The last gear in a small robot's drive takes power from an upright shaft to the wheels' axle, at 2:1. Its mate is a nylon pinion, module 0.8 with 8 teeth shifted by +0.3, whose axis crosses the axle square; from that crossing, in mm, the pinion's teeth run from 5.4 to 8.9 up, and its shaft's head hangs down to 4.6. The 2 mm steel axle is knurled to 2.1 for this gear. The walls that carry the axle have their inner faces 6.2 to either side, the floor is 7.8 below and the ceiling 9.1 above. It passes up to 7.4 mN m at 160 rpm before the wheels slip, but 88 if hair jams them and the motor stalls, and some dust gets in. Supply 200,000 a year.

Sixteen face teeth give the 2:1. They stand between 6.3 and 7.5 mm from the axle, inside the pinion's length, and the disc behind them is 15.25 mm across, just clear of the floor.

The jam sets the strength. It puts 88/6.9 = 12.8 N on a tooth 1.2 mm wide, 1.56 high and about 2.23 thick at its root. At the tip that bends it with 6 x 12.8 x 1.56/(1.2 x 2.23²) = 20 MPa, which acetal takes, and acetal also runs well against nylon.

The hub must hold the same torque on a 2 mm axle, so it is as long as is useful: 7.65 mm. It starts 0.15 mm from one wall and passes under the shaft's head. At 4.6 mm across it leaves 2.3 free there. The bore is 1.98 for the press fit.

Injection moulding forms teeth, disc and hub in one shot.

The part in FreeCAD (millimetres):

```python
"""Axle crown. z runs along the axle: the disc's toothed face is at z = 0, and the pinion's axis crosses at z = 4.4."""

import math
import FreeCAD as App
import Part
from FreeCAD import Vector

DRAFT = 0.7
WALL = 1.4  # inner housings
PRESSED = 1.98
CARRIER_BOX = (20, 15.2)
STAGE_4 = (0.8, 8, 16)
PRESSURE_ANGLE, SHIFT, ADDENDUM, BACKLASH = 20, 0.3, 0.9, 0.16  # the last three in modules
CROWN_DISC = 1.2


def crown_offset(stage):
    """From the pinion's axis to the crown's disc."""
    return stage[0] * (stage[1] / 2 + SHIFT + ADDENDUM + 0.3)


AXLE_CROWN_HUB = (crown_offset(STAGE_4) - CARRIER_BOX[1] / 2 + WALL + 0.15, 6)


def peg(d, z0, z1, taper=DRAFT):
    """A round boss or hole, d across at z0 and narrowing up toward z1."""
    height = z1 - z0
    if taper:
        return Part.makeCone(d / 2, d / 2 - height * math.tan(math.radians(taper)), height, Vector(0, 0, z0))
    return Part.makeCylinder(d / 2, height, Vector(0, 0, z0))


def lead_in(d, z, size=0.3):
    """Chamfers the mouth of a hole that runs from z up."""
    return peg(d + 2 * size, z, z + size + 0.05, 45)


def half_tooth(module, teeth, shift, r):
    """Half the angle that an involute tooth takes up at radius r, without backlash."""
    pressure = math.radians(PRESSURE_ANGLE)
    local = math.acos(min(module * teeth / 2 * math.cos(pressure) / r, 1))
    return (math.pi / 2 + 2 * shift * math.tan(pressure)) / teeth + (math.tan(pressure) - pressure) - (math.tan(local) - local)


def crown(stage, face):
    """A disc under z = 0 with face teeth on it, one of them on +x. At their inner and outer ends they are the rack that fits the pinion there; between, they run straight."""
    module, mate, teeth = stage
    inner, root, tip = module * teeth / 2 - 0.1, crown_offset(stage), module * (mate / 2 + SHIFT - 0.75)
    profiles = []
    for r in (inner, inner + face):
        rolling = r * mate / teeth
        slope = math.tan(math.acos(module * mate / 2 * math.cos(math.radians(PRESSURE_ANGLE)) / rolling))
        half = rolling * (math.pi / mate - half_tooth(module, mate, SHIFT, rolling)) - BACKLASH * module / 2
        low, high = (half + (h - rolling) * slope for h in (root, tip))
        points = [(-low, -0.01), (low, -0.01), (high, root - tip), (-high, root - tip), (-low, -0.01)]
        profiles.append(Part.makePolygon([Vector(r, y, z) for y, z in points]))
    tooth = Part.makeLoft(profiles, True, True)
    disc = peg(2 * (inner + face) + 0.25, -CROWN_DISC, 0, taper=0)
    ring = [tooth.rotated(Vector(0, 0, 0), Vector(0, 0, 1), i * 360 / teeth) for i in range(teeth)]
    return disc.multiFuse(ring).removeSplitter()


def bore(d, z0, z1):
    return peg(d, z0, z1, 0).fuse(lead_in(d, z0, 0.2))


wheel = crown(STAGE_4, 1.2)
wheel = wheel.fuse(peg(4.6, *AXLE_CROWN_HUB)).removeSplitter()
wheel = wheel.cut(bore(PRESSED, *AXLE_CROWN_HUB)).removeSplitter()

result = wheel
Part.show(result)
```
